This pinion carries 0.18 N m at stall and 540 rpm in a small servo, on a fixed 1.5 mm pin between a nylon post and the cover, 4.6 mm above it. Measured from the post, a brass hub with a 3.5 mm bore occupies 0.1 to 2.1 mm and must be fixed to the pinion, while the wheel that it drives lies at 2.4 to 4.4 mm, has 36 teeth of module 0.4, shifted in by 0.45, stands 9.0 mm away and must turn four times slower; the post must be rubbed by the pinion and not by the hub, and 200,000 are needed a year.

Nine teeth give the 4 : 1 ratio. At a pitch radius of 1.8 mm they carry 0.18 / 0.0018 = 100 N, so the pinion is 16MnCr5, hobbed soft and then hardened. An outward shift of 0.45 thickens the tooth roots and suits the wheel.

The root circle is 2.96 mm and the bore 1.55 mm, which leaves a 0.7 mm wall. At 540 rpm a drilled bore with 0.05 mm of clearance is good enough.

The lower 2.1 mm is a spigot on which the teeth are turned down to 3.53 mm. Pressed into the 3.5 mm hub, these stubs bite into the brass and lock it. The spigot is 0.1 mm longer than the seat, so its hardened end is the thrust face on the post. Above it 2.3 mm of full teeth cover the 2.0 mm wheel, and the total of 4.4 mm leaves 0.2 mm of end float.

The part in FreeCAD (millimetres):

```python
"""Second pinion."""

import math
import FreeCAD as App
import Part
from FreeCAD import Vector

LEAD_IN = 0.15
SMALL_LEAD_IN = 0.1
PRESSURE_ANGLE = 20
# module, teeth, shift, topped, backlash: shift and topped in modules; backlash is this gear's share of the mesh's
PINION_2 = (0.4, 9, 0.45, 0.05, 0.01)
BORE_B = 1.55
BITE = 0.03
SEAT_2 = 3.5
PINION_2_H = 2.3
HAT_H = 6.2
HAT_DEPTH = 4.2
SPIGOT_2_H = HAT_H - HAT_DEPTH + 0.1  # its end is the gear's thrust face


def tip_r(gear):
    module, teeth, shift, topped, _ = gear
    return module * (teeth / 2 + 1 + shift - topped)


def polar(r, angle):
    return Vector(r * math.cos(angle), r * math.sin(angle), 0)


def toothed(gear):
    """The outline of an involute gear, with a tooth on +X."""
    module, teeth, shift, _, backlash = gear
    alpha, pitch, tip = math.radians(PRESSURE_ANGLE), module * teeth / 2, tip_r(gear)
    base, root = pitch * math.cos(alpha), pitch + module * (shift - 1.25)
    thick = module * (math.pi / 2 + 2 * shift * math.tan(alpha)) - backlash
    involute = lambda a: math.tan(a) - a
    half = lambda r: thick / (2 * pitch) + involute(alpha) - involute(math.acos(min(base / r, 1)))
    foot, step = max(base, root), 2 * math.pi / teeth
    flank = [foot + share * (tip - foot) for share in (0, 0.15, 0.4, 0.7, 1)]
    edges = []
    for k in range(teeth):
        rising = lambda r: polar(r, k * step - half(r))
        falling = lambda r: polar(r, k * step + half(r))
        if root < foot:
            edges.append(Part.LineSegment(rising(root), rising(foot)))
        for radii in (flank[:3], flank[2:]):
            edges.append(Part.Arc(*[rising(r) for r in radii]))
        edges.append(Part.LineSegment(rising(tip), falling(tip)))
        for radii in (flank[2:], flank[:3]):
            edges.append(Part.Arc(*[falling(r) for r in reversed(radii)]))
        if root < foot:
            edges.append(Part.LineSegment(falling(foot), falling(root)))
        edges.append(Part.LineSegment(falling(root), polar(root, (k + 1) * step - half(root))))
    return Part.Face(Part.Wire([edge.toShape() for edge in edges]))


gear = PINION_2
height = PINION_2_H
stub_d = SEAT_2 + BITE
spigot = SPIGOT_2_H
bore = BORE_B

stub, outside = stub_d / 2, tip_r(gear) + 1
part = toothed(gear).extrude(Vector(0, 0, spigot + height))

# The teeth are turned down to the stub, with a lead-in at its end
sleeve = Part.makeCylinder(outside, spigot)
sleeve = sleeve.cut(Part.makeCone(stub - LEAD_IN, stub, LEAD_IN))
sleeve = sleeve.cut(Part.makeCylinder(stub, spigot - LEAD_IN, Vector(0, 0, LEAD_IN)))
sleeve.rotate(Vector(0, 0, 0), Vector(0, 0, 1), 180 / PINION_2[1])  # seam in a gap between teeth
part = part.cut(sleeve)

part = part.cut(Part.makeCylinder(bore / 2, spigot + height))
part = part.cut(Part.makeCone(bore / 2 + SMALL_LEAD_IN, bore / 2, SMALL_LEAD_IN))

result = part
Part.show(result)
```
